- Holds one end of a closed cable chain that stands upright and arches from a carriage to a lifting arm. Each end needs one.
- Chain: 83 mm wide and 42 mm deep. Its end link has two M5 screws, 48 mm apart, 112 mm above the steel plate on which this part stands.
- The arch rises up to 1.1 m above its end. When the carriage stops hard, it leans across its width with about 25 N, half a metre up.
- At the carriage's end, a cable and a hose, each 8 mm, enter below the chain through a 30 mm grommet.
- The chain must be free to leave on one side.
- 120 a year.

A chain like this is limp in its bending plane and must be steadied across it. A channel open on one side does that. Inside it is 90.7 mm wide, which leaves the 83 mm chain just under 4 mm each side, so a leaning chain soon meets steel. The sides are 58 mm deep overall, enough to enclose the chain's 42 mm.

The height is 165 mm, which carries the sides past the screws and past the chain's first joint. The web has two 5.5 mm holes at 112 mm for the chain, and the grommet's 30 mm hole centred at 35 mm, below the end link. One shape serves both ends; the arm's copy simply leaves the lower hole empty.

It is 2.66 mm DC01, cut by laser and folded twice. Welding along its foot avoids flanges and screws. It is then painted.

The model, in CadQuery:

```python
"""Chain channel, drawn lying on its back: x is the height above the plate it stands on, and its open side faces +z."""

import cadquery as cq

CLEAR = {4: 4.5, 5: 5.5, 6: 6.6, 8: 9, 10: 11, 12: 13.5, 16: 17.5, 20: 22}
SHEET_T, SHEET_R = 2.66, 3  # light brackets and their bend radius
Z_CHAIN = dict(screws=(-24, 24))
CHANNEL_W, CHANNEL_D, CHANNEL_H = 96, 58, 165
CHANNEL_SCREW_Z, CHANNEL_HOLE_Z, CABLE_HOLE_D = 112, 35, 30

inside = (
    cq.Workplane("XY")
    .box(CHANNEL_H, CHANNEL_W - 2 * SHEET_T, CHANNEL_D, centered=(False, True, False))
    .edges("|X and <Z")
    .fillet(SHEET_R)
)

channel = (
    cq.Workplane("XY", origin=(0, 0, -SHEET_T))
    .box(CHANNEL_H, CHANNEL_W, CHANNEL_D, centered=(False, True, False))
    .edges("|X and <Z")
    .fillet(SHEET_R + SHEET_T)
    .cut(inside)
    .copyWorkplane(cq.Workplane("XY"))
    .pushPoints([(CHANNEL_SCREW_Z, y) for y in Z_CHAIN["screws"]])
    .hole(CLEAR[5])
    .copyWorkplane(cq.Workplane("XY"))
    .pushPoints([(CHANNEL_HOLE_Z, 0)])
    .hole(CABLE_HOLE_D)
)

result = channel
```
